Part: side cover for the cable bay of a robot's lower arm. Datum is the shoulder axis in the arm's middle plane, with z up the arm and y to its rear.

The bay is on the arm's right, seen from behind. Its rim is flat, 102 mm from the middle plane. Its outline consists of an arc of 57 mm radius about (y 43, z 145) and one of 62 mm about (0, 330). A bulging 300 mm arc joins them at the rear, a hollow 260 mm arc at the front. Threads can be put anywhere along the rim.

A 3 mm strip of soft sponge seals the joint when pressed to 1.9 mm; it then pushes with 0.1 N per mm of rim. Clips and the moving cable bundle stand up to 112 mm from the middle plane, along the middle of the bay. One more clip, which holds a plug coupler, stands 110 mm out at (y 7, z 186), 22 mm from the front edge. The cover may reach 140 mm.

Expect coolant, oil mist and the odd knock. It is opened to inspect cables. Quantity: 2,000 a year.

Cables that twist with the joints must not rub, so the cover needs height in the middle and may be low at its edges. That is a shallow dome: 18 mm high, with edges that round over 24 mm. Its inside is 119 mm from the middle plane, 7 mm above the bundle, and its outside 122 mm. The coupler's clip stands under the rounded front edge, but 22 mm in, the inside has already risen to 119 mm, 9 mm above the clip. The nearest screw notch passes about 1 mm beside it.

I mould it in ABS with an even 2.5 mm wall, 2.1 mm round the screw notches, coloured right through, so scratches don't show as bare plastic. The dome narrows all the way up and leaves a plain two-part mould.

Six M3 shoulder screws sit in notches round the rim. Their 5 mm shoulders span a 3.1 mm ledge and 1.9 mm of sponge, so the squeeze doesn't depend on the hand that tightens them. Holes of 4.8 mm round the 4 mm shoulders take up shrinkage. The gate has its own flat, 4 mm wide and 0.5 mm proud, on the edge that faces down.

The part in CadQuery (millimetres):

```python
"""Arm cable cover."""

import math
import cadquery as cq

ARM_LENGTH = 330
CENTRE = (0, 0)
J3 = (0, ARM_LENGTH)


def polar(r, angle, at=CENTRE):
    return at[0] + r * math.cos(math.radians(angle)), at[1] + r * math.sin(math.radians(angle))


DRAFT = math.tan(math.radians(2))
SKIN, LEDGE = 2.5, 3.1  # a cover's wall and its ledge under a screw
GATE_WIDE, GATE_PROUD = 4, 0.5  # the flat for a cover's edge gate, on a hidden wall and off the sealing face
SPONGE_SHUT = 1.9
COVER_HOLE = 4.8  # ISO 273 coarse, for the scatter of the mouldings' shrinkage
ARM_RIM = 102
ARM_SIDE = [(43, 145, 57), 300, (*J3, 62), -260]
HEIGHT, EDGE = 18, 24
SCREWS = [(0, 0.45), (1, 0.08), (1, 0.68), (2, 0.25), (2, 0.9), (3, 0.85)]
GATE = polar(ARM_SIDE[0][2], 270, ARM_SIDE[0])
SCREW_INSET, NOTCH = 5, 6.8


def bridge(a, r, b):
    """The circle of radius r that all but touches the circles a and b."""
    to_a, to_b, span = abs(r - a[2]) + 0.1, abs(r - b[2]) + 0.1, math.dist(a[:2], b[:2])
    swing = math.copysign(math.acos((to_a ** 2 + span ** 2 - to_b ** 2) / (2 * to_a * span)), r)
    return *polar(to_a, math.degrees(math.atan2(b[1] - a[1], b[0] - a[0]) + swing), a), r


def arcs(items, inset=0.0):
    """The arcs (centre, radius, start, sweep) of an outline that runs round circles like a belt."""
    circles = [c if isinstance(c, tuple) else bridge(a, c, b) for a, c, b in zip(items[-1:] + items, items, items[1:] + items)]
    normals = [math.degrees(math.atan2(b[1] - a[1], b[0] - a[0]) - math.acos((a[2] - b[2]) / math.dist(a[:2], b[:2])))
               for a, b in zip(circles, circles[1:] + circles[:1])]
    found = []
    for (u, v, r), start, end in zip(circles, normals[-1:] + normals, normals):
        sweep = (end - start) % 360 if r > 0 else -((start - end) % 360)
        found.append(((u, v), r - inset, start, sweep))
    return found


def outline(circles, h, inset=0.0):
    bends = [[polar(r, start + sweep * f, centre) for f in (0, 0.5, 1)] for centre, r, start, sweep in arcs(circles, inset)]
    first, middle, last = bends[0]
    wire = cq.Workplane("YZ", origin=(h, 0, 0)).moveTo(*first).threePointArc(middle, last)
    for first, middle, last in bends[1:]:
        wire = wire.lineTo(*first).threePointArc(middle, last)
    return wire.close().val()


def drafted(circles, root, tip):
    """An outline at `tip` that grows by the draft toward `root`."""
    sections = [outline(circles, root, -DRAFT * abs(tip - root)), outline(circles, tip)]
    return cq.Workplane(obj=cq.Solid.makeLoft(sections, True))


def cover_screws():
    """Place and outward direction of each screw round the cover's rim."""
    bends, found = arcs(ARM_SIDE, SCREW_INSET), []
    for k, part in SCREWS:
        centre, r, start, sweep = bends[k]
        angle = start + sweep * part
        found.append((polar(r, angle, centre), angle))
    return found


def dome_levels(height, edge, wall):
    """Height and inset for the sections of a rounded edge."""
    quarter = [polar(1, 90 * k / 7) for k in range(7)] + [polar(1, 86)]
    return [((height - wall) * s, wall + (edge - wall) * (1 - c) + 0.07 * (height - wall) * s) for c, s in quarter]


def dome(base, wall=0.0):
    sections = [outline(ARM_SIDE, base + h, inset) for h, inset in dome_levels(HEIGHT, EDGE, wall)]
    return cq.Workplane(obj=cq.Solid.makeLoft(sections))


def notched(form, screws, base, floor, wall=0.0):
    """Cuts recesses for the screw heads, open toward the rim."""
    for at, angle in screws:
        circles = [(*at, NOTCH / 2 + wall), (*polar(8, angle, at), NOTCH / 2 + 1.5 + wall)]
        form = form.cut(drafted(circles, base + 30, floor))
    return form


base = ARM_RIM + SPONGE_SHUT
screws = cover_screws()

outside = notched(dome(base), screws, base, base + LEDGE)
room = notched(dome(base, SKIN), screws, base, base - 1, 0.8 * SKIN)

# the gate's flat, on the lower wall
gate_pad = (
    cq.Workplane("YZ", origin=(base, GATE[0], GATE[1] - GATE_PROUD + 1))
    .rect(GATE_WIDE, 2)
    .extrude(SKIN)
)

holes = (
    cq.Workplane("YZ", origin=(base - 1, 0, 0))
    .pushPoints([at for at, _ in screws])
    .circle(COVER_HOLE / 2)
    .extrude(LEDGE + 2)
)

result = outside.union(gate_pad).cut(holes).cut(room).mirror("YZ")
```
